When the carriage of our drone launcher stops, its pulling rope goes slack for a moment and could jump off the pulley at the rail's head. Stop that from happening.

All sizes are from the pulley's axis, y forward and z up. The pulley's rim has a radius of 33.5 mm and is 20 wide. The rope is 4 mm thick, its centre on a radius of 30. It comes from behind over the top, turns round the front, and leaves backward at the bottom. The pulley turns between two plates whose inner faces are 50 apart. Two round bars, 16 mm, join the plates at y -27, z -45 and at y 37, z -26; you may use them.

The aircraft's belly passes 39 above the axis, so add nothing that stands higher than the pulley itself. It works outdoors in mud and dust, and we make 40 launchers a year.

A rope can only leave its groove if it finds a gap wider than itself. I put a hood round the rim at 0.8 mm, and where the hood reaches, a 4 mm rope cannot get through that.

The hood starts 30 degrees past the top and runs round the front to the bottom. With its 2.5 mm wall, a hood over the very top would stand 36.8 mm above the axis and crowd the passing aircraft. Starting where it does, it reaches only 32 mm, which is lower than the rim.

That leaves the top open, just where the rope runs on, and there the hood alone cannot hold it. A slack rope that springs straight leaves the hood's edge at 30 degrees; its underside passes the top 35 mm above the axis, 1.5 mm over the rim, and it can jump off there. So a 1 mm bridge crosses over the rope behind the top, from y -11 to y -30, with its underside 32.5 mm above the axis. That is 0.5 mm over the rope and 0.8 mm off the rim, and the bridge stands no higher than the pulley. A rope that springs up against the bridge's front edge has its underside 28.5 mm above the axis, where the rim reaches 31.6 mm, so it stays 3.1 mm deep in the groove. I reckon with a push of 20 N from the rope. Borne by 10 mm of the bridge's length, it bends the bridge by 0.8 mm at 33 MPa, and sintered PA12 breaks at about 45.

The hood hangs on the two bars by bosses with 16.3 mm bores and 2.35 mm walls, so it needs no screws. A flat strip leads from the hood's lower end to the rear boss and also lies under the departing rope. The piece is 49.7 mm wide, and the plates keep it from sliding sideways.

Two 4 mm walls, 1 mm clear of the pulley's sides, tie the bridge to the strip and the rear boss, so the rear bar takes the rope's push. Between them the piece is open to the rear, 22 mm wide and 67.5 mm high, and the 67 mm pulley goes in there with the rope already on it. For this the strip is thinned to 1.8 mm between the walls, and the top of the rear boss to 1.85 mm. The pulley's spacers are then set in from the sides, everything goes between the plates from the front, and the pulley's bolt follows.

Hood, bridge, strip and bosses make one awkward shape with little load, so I sinter it in PA12. If a rope does whip against it, nylon gives rather than cracks.

The model, in CadQuery:

```python
"""Rope keeper. Keeps a slack rope in the groove from 30 degrees past the pulley's top round to its bottom, and under a bridge behind the top. Origin on the pulley's axis."""

from math import radians, tan
import cadquery as cq

SEAT = 0.3  # play of bores and pockets in sintered pieces
CELL = 25
RAIL_TOP = -124
BARREL_Z = RAIL_TOP - 2 * CELL
CABLE_Z = -114
PULLEY_W, PULLEY_RIM = 20, 3.5
PULLEY_R = (CABLE_Z - BARREL_Z) / 2
KEEPER_GAP, KEEPER_WALL, KEEPER_START = 0.8, 2.5, 30  # a hood over the pulley's rim, from so many degrees past its top
HEAD_BAR_D, HEAD_BARS = 16, ((-27, -45), (37, -26))  # between the head plates, from the pulley's axis; they carry the keeper
BRIDGE_Y, BRIDGE_T, BRIDGE_WALL = (-30, -11), 1, 4  # over the rope behind the top, level with the rim; its thickness, and that of the walls that hold it down
WAY_PLAY = (1, 0.5)  # on each side of the pulley and in height, where it goes in from behind with the rope on it

rim = PULLEY_R + PULLEY_RIM
inner = rim + KEEPER_GAP
way = PULLEY_W + 2 * WAY_PLAY[0]
far = 2 * inner
half = CELL - SEAT / 2

sector = (
    cq.Workplane("YZ")
    .polyline([(0, 0), (0, -far), (far, -far), (far, far / tan(radians(KEEPER_START)))])
    .close()
    .extrude(half, both=True)
)
strip = (
    cq.Workplane("YZ")
    .moveTo(HEAD_BARS[0][0] / 2, -inner - KEEPER_WALL / 2)
    .rect(-HEAD_BARS[0][0], KEEPER_WALL)
    .extrude(half, both=True)
)
eyes = cq.Workplane("YZ").pushPoints(HEAD_BARS).circle(HEAD_BAR_D / 2 + KEEPER_WALL).extrude(half, both=True)
bores = cq.Workplane("YZ").pushPoints(HEAD_BARS).circle((HEAD_BAR_D + SEAT) / 2).extrude(half, both=True)

# bridge and walls, down to the strip's underside
bridge = (
    cq.Workplane("XY")
    .box(way + 2 * BRIDGE_WALL, BRIDGE_Y[1] - BRIDGE_Y[0], rim + inner + KEEPER_WALL, centered=(True, False, False))
    .translate((0, BRIDGE_Y[0], -inner - KEEPER_WALL))
)
# the pulley's way in, and the rope's way out
passage = (
    cq.Workplane("XY")
    .box(way, far, 2 * rim + WAY_PLAY[1], centered=(True, False, False))
    .translate((0, -far, -rim - BRIDGE_T - WAY_PLAY[1]))
)

result = (
    cq.Workplane("YZ")
    .circle(inner + KEEPER_WALL)
    .circle(inner)
    .extrude(half, both=True)
    .intersect(sector)
    .union(strip)
    .union(eyes)
    .cut(bores)
    .union(bridge)
    .cut(passage)
)
```
